Where a robot's wrist is screwed to its forearm, two castings must share one axis, and a ball bearing for the drive shaft inside must be kept in place. One piece should do both.

Datum: the joint face, positive into the wrist.

- Forearm: bore 80, 8 deep.
- Wrist: bore 80, 62 deep.
- Bearing: 40 × 80 × 18, against the floor of the wrist's bore. Its outer ring is a sliding fit; its inner ring measures 52.8 outside.
- Shaft: 40 in diameter, turning in the bearing.

Eight screws press the faces together and carry the torque. About 2 kN acts across the joint, mostly taken by friction. The room is filled with grease. The wrist must come off for service without a puller. Six a year.

A plain ring in both bores does the two jobs. It is 79.94 in diameter, so it has 0.06 of play in the 80 bores: close enough to align the castings, loose enough to pull apart by hand. Edges broken by 0.8 help it to enter.

The length follows from the bearing. The ring starts on the floor of the forearm's bore, at -8, and must end just short of the bearing, which begins at 62 - 18 = 44. That makes a room of 52, and a ring of the full 52 would leave no play: if it came out 0.1 too long, or a bore 0.1 too shallow, it would hold the joint faces 0.1 apart, and the eight screws would press on the bearing's outer ring instead of the faces. So the ring is drawn 0.03 shorter, at 51.97, and each one is fitted to its own joint: I first turn it 0.5 too long, as a narrow bearing or a deep bore leaves more than 52. Then I measure both bores' depths and the bearing's width, and face each ring 0.02 to 0.05 shorter than the room they leave. The faces then close, and the bearing can wander by 0.05 at most. Bearings of this size may be up to 0.12 narrower than 18, so when a new one goes in, the room is measured again and the ring faced, or replaced, to suit.

The bore is the free choice. At 68 the wall is 6 thick: it presses on the outer ring alone and keeps 7.6 away from the inner one, which turns. The shaft has 14 of room all round for grease.

I turn it from C45, which keeps its edges when the wrist is taken off and refitted.

CAD program (build123d, mm):

```python
"""Pilot ring. z = 0 is its end on the floor of the forearm's bore, 8 below the joint face; z points into the wrist."""

import math
from build123d import *

LEAD = 0.8
PLAY = 0.06
GAP = 0.03  # left before the bearing, so that the joint faces close; each ring is faced 0.02 to 0.05 shorter than its measured room


def cos(degrees):
    return math.cos(math.radians(degrees))


def sin(degrees):
    return math.sin(math.radians(degrees))


WAYS = {"+X": ((1, 0, 0), (0, 1, 0)), "-X": ((-1, 0, 0), (0, -1, 0)), "+Y": ((0, 1, 0), (1, 0, 0)), "-Y": ((0, -1, 0), (1, 0, 0)), "+Z": ((0, 0, 1), (1, 0, 0)), "-Z": ((0, 0, -1), (1, 0, 0))}


def facing(way, origin=(0, 0, 0)):
    """The place at origin whose z points along way: an axis' name or a vector."""
    return (Plane(origin, WAYS[way][1], WAYS[way][0]) if isinstance(way, str) else Plane(origin, z_dir=way)).location


def spot(place, *point):
    return tuple((place * Pos(*point)).position)


def heading(place, way=(0, 0, 1)):
    return tuple(Vector(spot(place, *way)) - place.position)


def closed(corners):
    """A face through corners (start, middle or None, end): an arc at each, a line to the next."""
    edges = []
    for (a, middle, b), (c, _, _) in zip(corners, corners[1:] + corners[:1]):
        edges += [Edge.make_three_point_arc(a, middle, b)] if middle is not None else []
        edges += [Edge.make_line(b, c)] if (c - b).length > 1e-6 else []
    face = Face(Wire(edges))
    return face if face.normal_at().Z > 0 else -face


def outline(points):
    """A face through corners (u, v) or (u, v, radius)."""
    at, corners = [Vector(*p[:2]) for p in points], []
    for before, p, after, given in zip(at[-1:] + at, at, at[1:] + at[:1], points):
        a, b, r = (before - p).normalized(), (after - p).normalized(), sum(given[2:])
        half = a.get_angle(b) / 2
        back = r * cos(half) / sin(half)
        corners.append((p + a * back, p + (a + b).normalized() * (r / sin(half) - r) if r else None, p + b * back))
    return closed(corners)


def turned(profile, centre=(0, 0, 0), way="+Z", mode=Mode.ADD):
    """Revolves a half section (radius, height)."""
    place = facing(way, centre)
    revolve(place * (Plane.XZ * outline(profile)), axis=Axis(centre, heading(place)), mode=mode)


def sleeve(outer, inner, z0, z1, lead=0):
    """The half section of a ring, or of a bar, with its edges broken."""
    a, b = outer / 2, inner / 2
    if not lead:
        return [(b, z0), (a, z0), (a, z1), (b, z1)]
    inside = [(b + lead, z1), (b, z1 - lead), (b, z0 + lead), (b + lead, z0)] if inner else [(0, z1), (0, z0)]
    return [(a - lead, z0), (a, z0 + lead), (a, z1 - lead), (a - lead, z1), *inside]


PILOT_RING = sleeve(80 - PLAY, 68, 0, 52 - GAP, LEAD)
profile = PILOT_RING

with BuildPart() as part:
    turned(profile)

result = part.part
```
